The back of a hand-pushed trolley needs a member that keeps its two long side members parallel and square. Their inner faces are 340 mm apart. Both are 30 mm high, with their undersides 130 mm above the floor, and this member is welded to them at each end, flush above and below.

When the trolley turns on the spot, a rear castor scrubs sideways with about 60 N at floor level, 145 mm below the members' centre line. The trolley works in wet lime and dust and is wiped down daily. Quantity: 300 a year.

Sawn box tube, 30 x 30 x 1.5 mm in stainless 304, matches the height of the side members, so all the top and bottom faces lie flush. It is cut square to 340 mm to fill the gap.

The scrubbing castor bends it with 60 N x 0.145 m = 8.7 N m. Over 1,500 mm³, that is under 6 MPa, so strength does not set the wall.

Welding both ends shut would trap hot air, which blows through the last of the weld. One 3 mm hole at mid-length, drilled in a jig, lets it out. The hole goes in the face that is turned to the floor, where water does not collect on it.

The part in build123d (millimetres):

```python
"""Rear rail. z runs along it from one end; the -Y face is the one turned to the floor."""

from collections import namedtuple
from build123d import *

Section = namedtuple("Section", "w h wall")  # box tube; its corner radius is wall + CORNER
CrossHole = namedtuple("CrossHole", "face z d across through reamed", defaults=(0, False, False))
CORNER = 0.5
VENT = 3  # lets the air out of closed frame tubes while they are welded
BASE_W = 400
RAIL = Section(30, 30, 1.5)
INNER_W = BASE_W - 2 * RAIL.w
REAR_RAIL_HOLES = [CrossHole("-Y", INNER_W / 2, VENT)]
TOP_DOWN = (Align.CENTER, Align.CENTER, Align.MAX)
FACES = {"+X": Vector(1, 0, 0), "-X": Vector(-1, 0, 0), "+Y": Vector(0, 1, 0), "-Y": Vector(0, -1, 0)}


def hole_mouth(section, hole):
    """Where a cross hole enters a tube, the face's normal, and the tube's width that way."""
    normal = FACES[hole.face]
    width = section.w if normal.X else section.h
    offset = Vector(0, hole.across, hole.z) if normal.X else Vector(hole.across, 0, hole.z)
    return offset + normal * width / 2, normal, width


section = RAIL
length = INNER_W
holes = REAR_RAIL_HOLES
start = 0

with BuildPart() as part:
    with BuildSketch(Plane.XY.offset(start)):
        RectangleRounded(section.w, section.h, section.wall + CORNER)
        RectangleRounded(section.w - 2 * section.wall, section.h - 2 * section.wall, CORNER, mode=Mode.SUBTRACT)
    extrude(amount=length)
    for hole in holes:
        mouth, normal, width = hole_mouth(section, hole)
        with Locations(Plane(mouth, z_dir=normal)):
            Cylinder(hole.d / 2, width if hole.through else section.wall + 1, align=TOP_DOWN, mode=Mode.SUBTRACT)

result = part.part
```
